- Push button on a floor robot's top; passes a finger's press to a switch below.
- Datum: underside of the shell's deck, at the middle of the opening.
- Two keys share one round-ended opening, 52.6 × 17.6 mm, each filling half. One part must fit both ends.
- The opening goes up through deck and lid to the outer surface at +4.4 mm.
- The switch stands 13 mm from the middle, its plunger's top at −10.0. It travels 0.3 mm and must not be pressed at rest; heights scatter by up to 0.8 mm.
- A light spring, 5.4 mm outside and 4.7 inside, stands around the plunger from −11.5. At a length of 14.5 mm it pushes up with 0.7 N.
- The key must not fall out upward.
- 120,000 a year.

Each key is half of a 52 × 17 mm oval, cut 0.2 mm from the middle. Turned by 180° it fills the other half, so one mould makes both. It has 0.3 mm of play at the opening and stands 0.2 mm above the lid, where a finger finds it.

A flange 1.8 mm wide and 1.3 mm thick lies under the deck and keeps the key in against the spring. The inside is hollow, leaving a top 1.6 mm thick. Its underside at +3.0 gives the spring exactly its 14.5 mm.

A post 3.2 mm wide at the tip reaches down inside the spring and ends 0.8 mm above the switch, which takes up the scatter in height. The full stroke is 1.1 mm. PC-ABS stands the wear of fingers, and all features draw up and down in a two-plate mould. A solid post would be 3.4 mm thick at its root, about twice the top's 1.6 mm, which would sink visibly above it. So the post is a cross of two ribs, each 0.9 mm thick at the root and, with the draft, 0.7 mm at the tip.

The model, in CadQuery:

```python
"""Key. One half of the oval, about the opening's middle. Heights count from the floor under the robot: the deck's underside is at z = 75.6."""

import cadquery as cq

DRAFT = 0.5
SKIN = 2.2  # thickness of the lid, and of the shell's deck

LID_TOP = 80
KEYS_W, KEYS_H = 52, 17
DECK_TOP = LID_TOP - SKIN
DECK = DECK_TOP - SKIN
BOARD_Z, BOARD_T = 59, 1.6
KEY_SWITCH_H = 5
KEY_GAP, KEY_SPRING_Z = 0.8, (BOARD_Z + BOARD_T + 3.5, LID_TOP - 1.4)  # the gap over a switch takes up the tolerances of board and shell

top, foot = LID_TOP + 0.2, DECK - 1.3


def half(grow, gap, start, end):
    """The oval's right half, grown all round and cut off at x = gap; the sides lean in from start to end."""
    x, r = (KEYS_W - KEYS_H) / 2, KEYS_H / 2 + grow
    return (
        cq.Workplane("XY", origin=(0, 0, start))
        .moveTo(gap, -r)
        .lineTo(x, -r)
        .threePointArc((x + r, 0), (x, r))
        .lineTo(gap, r)
        .close()
        .extrude(end - start, taper=DRAFT)
    )


key = half(0, 0.2, DECK - 0.5, top)
key = key.union(half(1.8, 0.2, foot, DECK))  # flange under the deck
key = key.cut(half(-1.4, 1.6, foot, KEY_SPRING_Z[1]).faces(">Z").edges().fillet(0.7))

# the post over the switch: a cross of thin ribs, so that the top doesn't sink above it
post_end = BOARD_Z + BOARD_T + KEY_SWITCH_H + KEY_GAP
for w, h in ((3.4, 0.9), (0.9, 3.4)):
    rib = (
        cq.Workplane("XY", origin=(KEYS_W / 4, 0, top - 1))
        .rect(w, h)
        .extrude(post_end - (top - 1), taper=DRAFT)
    )
    key = key.union(rib)

result = key
```
